This part closes the nose of a driverless truck near the floor and backs its safety edge. Light knocks at 0.3 m/s are normal. Datum: the floor, the centre line, and the front tip of the floor plate.

- The floor plate lies 70 to 83 high. Its front edge is a shallow V, 24 back at x = ±198; its sides are at x = ±385. From 298 behind the tip it runs out past the sides.
- A laser scanner 38 behind the tip looks out between 127 and 155 high, forward and to both sides.
- A separate band bridges the front from 162 to 183 high. The body starts at 183; its corners are faceted from (341, 48) to (390, 106).
- Castors sweep a radius of 88 about (±292, 143).
- The rubber safety edge is 28 high and starts 50 above the floor. Its lead enters at x = 230, 62 high.

300 a year.

One strip of 4.76 mm S235, laser cut and bent five times, follows the floor plate and the faceted body above it. It is welded to the plate. The nose bend has a 110 inside radius; the other four have 6.

It runs from 48 to 183 high, so its lower edge backs the whole safety edge. Across the front the strip stops at 123, out to x = ±352, just round the corner bends. With the separate band welded in after bending, this leaves a slot from 123 to 162, which clears the scanner's view by 4 below and 7 above.

The sides stand at x = ±390 outside, 5 clear of the sweeping castors. Toward the rear their lower part is cut away up to the floor plate's top, where the plate runs out. An 8 hole takes the edge's lead. The front also has two 17 holes and a small central window.

The part in OpenSCAD (millimetres):

```openscad
// Skirt. x is 0 on the centre line and z is 0 on the floor; y runs to the rear, and the floor plate's front tip lies at y = -633.

$fn = 96;
EPS = 0.5;

PLATE_5 = 4.76;
PLATE_13 = 12.7;
SIDES = [1, -1];
LEG_TOP = 70;
BASE_TOP = LEG_TOP + PLATE_13;
SIDE_X = 390;
SKIRT_Z0 = 48;
SKIRT_Z1 = 183;
SKIRT_END = -205;
SKIRT_PLAN = [[0, -638], [337, -597], [SIDE_X, -527], [SIDE_X, SKIRT_END]];
SKIRT_BENDS = [6, 6, 110, 6, 6];  // inside radii
SLOT_X = 352;
SLOT_Z0 = 123;
SKIRT_HOLE_X = 150;
SKIRT_HOLE_Z = 106;
SKIRT_HOLE_D = 17;
BUMPER_Z0 = 50;
BUMPER_H = 28;
GUARD_Y = -340;
BEND_STEPS = 16;

function reverse(points) = [for (i = [len(points) - 1 : -1 : 0]) points[i]];

// A line from its right half, which runs outward from the middle.
function both(half) =
    concat([for (p = reverse(half)) if (p[0] != 0) [-p[0], p[1]]], half);

function heading(a, b) = atan2(b[1] - a[1], b[0] - a[0]);
function left(angle) = [-sin(angle), cos(angle)];

// The arc of a left-hand bend at b; radius is that of the outside, depth the distance in from it.
function bend(a, b, c, radius, depth) =
    let (
        h0 = heading(a, b),
        h1 = heading(b, c),
        m = left(h0),
        n = left(h1),
        centre = b + (m + n) * radius / (1 + m * n)
    )
    [for (i = [0 : BEND_STEPS])
        centre - left(h0 + (h1 - h0) * i / BEND_STEPS) * (radius - depth)];

// One face of a bent sheet, at a depth from its outside.
function face(path, thickness, radii, depth) =
    let (last = len(path) - 1)
    concat(
        [path[0] + left(heading(path[0], path[1])) * depth],
        [for (i = [1 : last - 1])
            each bend(path[i - 1], path[i], path[i + 1], radii[i - 1] + thickness, depth)],
        [path[last] + left(heading(path[last - 1], path[last])) * depth]
    );

// The section of a bent sheet. The path is its outside and turns left; radii: inside, one for each bend.
module strip(path, thickness, radii) {
    polygon(concat(
        face(path, thickness, radii, 0),
        reverse(face(path, thickness, radii, thickness))
    ));
}

// A place on the V-shaped front of a plan, facing out.
module on_front(plan, x, z) {
    slope = (plan[1][1] - plan[0][1]) / plan[1][0];
    translate([x, plan[0][1] + abs(x) * slope, z])
        rotate([90, 0, sign(x) * atan(slope)])
            children();
}

// A hole through one wall, from a place on its outside.
module pierce(diameter, depth) {
    translate([0, 0, -depth - EPS])
        cylinder(d = diameter, h = depth + 2 * EPS);
}

// Opens the front of a bent plan between two heights, out to x, with ends square to the sheet.
module cut_front(plan, x, z0, z1, leg = 0) {
    a = plan[leg];
    b = plan[leg + 1];
    end = a + (b - a) * (x - a[0]) / (b[0] - a[0]);
    inward = left(heading(a, b));
    out = end - inward * 10;
    back = end + inward * 20;
    translate([0, 0, z0])
        linear_extrude(z1 - z0)
            polygon(both([[out[0], -700], out, back]));
}

difference() {
    translate([0, 0, SKIRT_Z0])
        linear_extrude(SKIRT_Z1 - SKIRT_Z0)
            strip(both(SKIRT_PLAN), PLATE_5, SKIRT_BENDS);

    cut_front(SKIRT_PLAN, SLOT_X, SLOT_Z0, SKIRT_Z1 + EPS, 1);
    cut_front(SKIRT_PLAN, 24, BASE_TOP + 2, 108);  // the small central window

    // the base plate's wings pass here
    translate([-500, GUARD_Y, 0])
        cube([1000, -GUARD_Y, BASE_TOP]);

    for (side = SIDES)
        on_front(SKIRT_PLAN, side * SKIRT_HOLE_X, SKIRT_HOLE_Z)
            pierce(SKIRT_HOLE_D, PLATE_5);

    // the bumper's lead
    on_front(SKIRT_PLAN, 230, BUMPER_Z0 + BUMPER_H / 2 - 2)
        pierce(8, PLATE_5);
}
```
